Film sheets 0.4 mm thick are held against a driven, knurled wheel by this tyre, which idles on the sheet in an instant camera and presses with about 9 N. Its shaft has a 3.52 mm seat, 4.4 mm long, that ends at a 4.2 mm shoulder, and the tyre must be brought on over a 3 mm journal. The opposite wheel is 5.95 mm across, with its axis 6.25 mm away when no sheet is present; the two should then not touch. From the shoulder outwards 3.9 mm of the sheet's border may be gripped. Each camera takes two, which makes 600,000 a year.

A plain rubber sleeve does this job, cut from extruded EPDM tube that is ground outside, so it needs no mould. I choose 70 Shore A.

The bore is 3.2 mm. It passes the 3 mm journal freely and stretches by 10 % on the seat, which holds the tyre without adhesive.

Stretching also makes it thicker. From 6.23 mm outside it grows to √(6.23² − 3.2² + 3.52²) = 6.40 mm. Together with the 5.95 mm wheel that leaves 6.25 − 6.175 = 0.075 mm between them when no sheet is there, so the rubber does not rest on the knurl and take a flat. A 0.4 mm sheet closes the gap and loads the nip.

The grinding sets this gap. A tube of 6.3 mm would leave only 0.04 mm: 0.08 mm too much on the outside closes that, and extruded tube varies by 0.2 mm or more. Before the tyres are cut, the tube is therefore ground on a 3.52 mm mandrel to 6.4 ± 0.05 mm, which leaves a gap of 0.05 to 0.10 mm on the shaft. Off the mandrel that is √(6.4² − 3.52² + 3.2²) = 6.23 mm, the size in the program.

The tyre is 4 mm wide. It covers the whole usable border and fits on the seat with 0.4 mm to spare.

CAD program (CadQuery, mm):

```python
"""Pinch tyre."""

import cadquery as cq

TYRE_W = 4
TYRE = (6.23, 3.2)  # outside and bore, relaxed; ground to 6.4 mm outside on a 3.52 mm mandrel


def sleeve(outer, inner, length):
    return cq.Workplane("XY").circle(outer / 2).circle(inner / 2).extrude(length)


result = sleeve(*TYRE, TYRE_W)
```
